- Two of these lie between a drone's battery and its metal tray. They stop the pack from creeping under its straps and keep it off the screw heads.
- Tray: 160 x 219, with an end stop at each short edge and a window in the middle, 70 along the long side and 116 across. Each pad's centreline runs along the long side, 60 from the tray's middle.
- Under each pad are two M4 screw heads, 7.6 across and 2.2 high, 53.7 either side of the pad's middle and 6.3 inward from its centreline.
- Battery: 160 x 220 underneath, 5.4 kg; 212 N in a hard landing, on both pads together.
- Height kept for the pad: 5.
- 120 a year.

The pad needs grip and some give, so it is closed-cell foam, 5 thick, with its own adhesive on one side. It is cut by laser, which needs no die for 120 pieces a year.

It is 36 wide and 200 long. Along the tray that leaves nearly 10 before each end stop's bend, and 2 to the tray's long edge. The two pads have about 14,000 mm² between them, of which nearly 12,000 lie on metal. The battery rests on them with about 4.5 kPa, and a hard landing raises this to about 18 kPa.

Two holes of 10 clear the 7.6 screw heads. The heads are 2.2 high, so the foam can squash to less than half before the battery touches metal. The holes lie 6.3 off the centreline, but the same piece turned half round fits the other side. Corners are rounded 5, so they don't peel.

The model, in CadQuery:

```python
"""Battery pad."""

import math
import cadquery as cq


def ring(radius, count, first=0):
    angles = [math.radians(first + 360 * k / count) for k in range(count)]
    return [(radius * math.cos(a), radius * math.sin(a)) for a in angles]


POST_R = 76
POSTS = ring(POST_R, 4, 45)
PAD_T = 5
BATTERY = (160, 220, 76)

pad = (
    cq.Workplane("XY")
    .box(36, BATTERY[1] - 20, PAD_T, centered=(True, True, False))
    .edges("|Z")
    .fillet(5)
    .faces(">Z")
    .workplane(origin=(0, 0, PAD_T))
    .pushPoints([(x - 60, y) for x, y in POSTS if x > 0])
    .hole(2 * 5)
)

result = pad
```
